On each side of a robot's shoulder, a hub passes the torque of a reduction gear, up to 43 N m, into the arm and carries the arm in a ball bearing. Measured outward from the arm's flat face, which has a 19 mm bore free to 3.1 mm depth, the bearing (35 × 55 × 10 mm) lies from 5.05 to 15.05 mm, a 2 mm ring or spring follows, and the gear's cup seats at 19.05 mm. The cup and its clamp ring are 6 mm thick together with a 16 mm bore; six M4 screws on a 26 mm circle and one 3 mm dowel, 30° from a screw, pass through everything into the arm. The housing leaves a 56 mm bore beyond the bearing. Grease surrounds the part, and 600 are needed a year.

Everything here is round and must run true, so the hub is turned from C45 bar. The bearing seat and the arm's spigot come from one chucking.

The seat measures 34.99 mm, an easy slip fit for the bearing. A 42 mm collar, 2 mm thick, backs the ring or spring and forms the cup's seat. A 2.4 mm spigot centres the arm, and a 5.5 mm pilot centres cup and clamp ring without reaching the ring's outer face.

Friction carries the torque. Six M4 screws of class 12.9 at 4.5 N m pull about 5.6 kN each: 6 × 5,600 × 0.15 × 0.013 = 66 N m, against 43. The screws therefore have plain 4.5 mm holes, which leave 2.25 mm of steel under the bearing seat. The 3 mm dowel hole only lines up the holes. The 0.15 needs faces wiped free of grease before they are screwed together: greased, at about 0.10, they hold only 44 N m, with nothing to spare.

The model, in FreeCAD:

```python
"""Shoulder hub. z runs outward from the middle of the arm, whose flat face lies at z = 45.95."""

import math
import FreeCAD as App
import Part
from FreeCAD import Vector

CLEAR = {2.5: 2.9, 3: 3.4, 4: 4.5, 5: 5.5, 6: 6.6, 8: 9, 10: 11}
SLIP, RING_SLIP, LEAD = 0.03, 0.01, 0.4  # play of a spigot and of a bearing ring, lead-in chamfer
CUP_Z = -29.5
CUP_BOSS_T = 3
CUP_PCD = 26
CUP_PILOT = 16
CLAMP_T, CLOCK_D, CLOCK_ANGLE = 3, 3, 30  # a dowel between two of the cup's screws lines up the holes
CHEEK_FACE = 94.5
CHEEK_BEARING = (35, 55, 10)
CHEEK_BEARING_Y = 51
SIDE_T = 6.35
UPPER_IN = 39.6
ARM_PILOT, HUB_RING = 19, (42, 2)  # the collar of each hub, and the room between it and the cheek's bearing


def polar(r, angle):
    return r * math.cos(math.radians(angle)), r * math.sin(math.radians(angle))


def circle_of(pcd, count, start=0, z=0):
    return [Vector(*polar(pcd / 2, start + 360 * k / count), z) for k in range(count)]


def chamfered(points):
    """The corners of a half section; a third number breaks that corner by so much."""
    out = []
    for before, corner, after in zip(points[-1:] + points[:-1], points, points[1:] + points[:1]):
        if len(corner) == 2:
            out.append(corner)
            continue
        for other in (before, after):
            f = corner[2] / math.dist(corner[:2], other[:2])
            out.append((corner[0] + f * (other[0] - corner[0]), corner[1] + f * (other[1] - corner[1])))
    return out


def half_section(points):
    corners = [Vector(x, 0, z) for x, z in chamfered(points)]
    return Part.Face(Part.makePolygon(corners + corners[:1]))


def cut_at(shape, places, tool):
    """Sinks the tool at each place of the shape."""
    return shape.cut([tool.translated(place) for place in places])


def plain(d, depth):
    return Part.makeCylinder(d / 2, depth, Vector(0, 0, -depth))


def clock_place(z=0):
    return Vector(*polar(CUP_PCD / 2, CLOCK_ANGLE), z)


UPPER_OUT = UPPER_IN + SIDE_T
PILOT_L = CUP_BOSS_T + CLAMP_T - 0.5
HUB_END, HUB_RING_Z, SPIGOT_L = CHEEK_FACE + CUP_Z, CHEEK_BEARING_Y + CHEEK_BEARING[2], 2.4
HUB_COLLAR, HUB_SEAT = HUB_RING_Z + HUB_RING[1], (CHEEK_BEARING[0] - RING_SLIP) / 2
HUB = [(0, UPPER_OUT - SPIGOT_L), ((ARM_PILOT - SLIP) / 2, UPPER_OUT - SPIGOT_L, LEAD), ((ARM_PILOT - SLIP) / 2, UPPER_OUT), (HUB_SEAT, UPPER_OUT, LEAD), (HUB_SEAT, HUB_COLLAR),
       (HUB_RING[0] / 2, HUB_COLLAR), (HUB_RING[0] / 2, HUB_END, LEAD), ((CUP_PILOT - SLIP) / 2, HUB_END), ((CUP_PILOT - SLIP) / 2, HUB_END + PILOT_L, LEAD), (0, HUB_END + PILOT_L)]

part = half_section(HUB).revolve(Vector(0, 0, 0), Vector(0, 0, 1), 360)
part = cut_at(part, circle_of(CUP_PCD, 6, 0, HUB_END), plain(CLEAR[4], HUB_END - UPPER_OUT))
part = cut_at(part, [clock_place(HUB_END)], plain(CLOCK_D, HUB_END - UPPER_OUT))

result = part
Part.show(result)
```
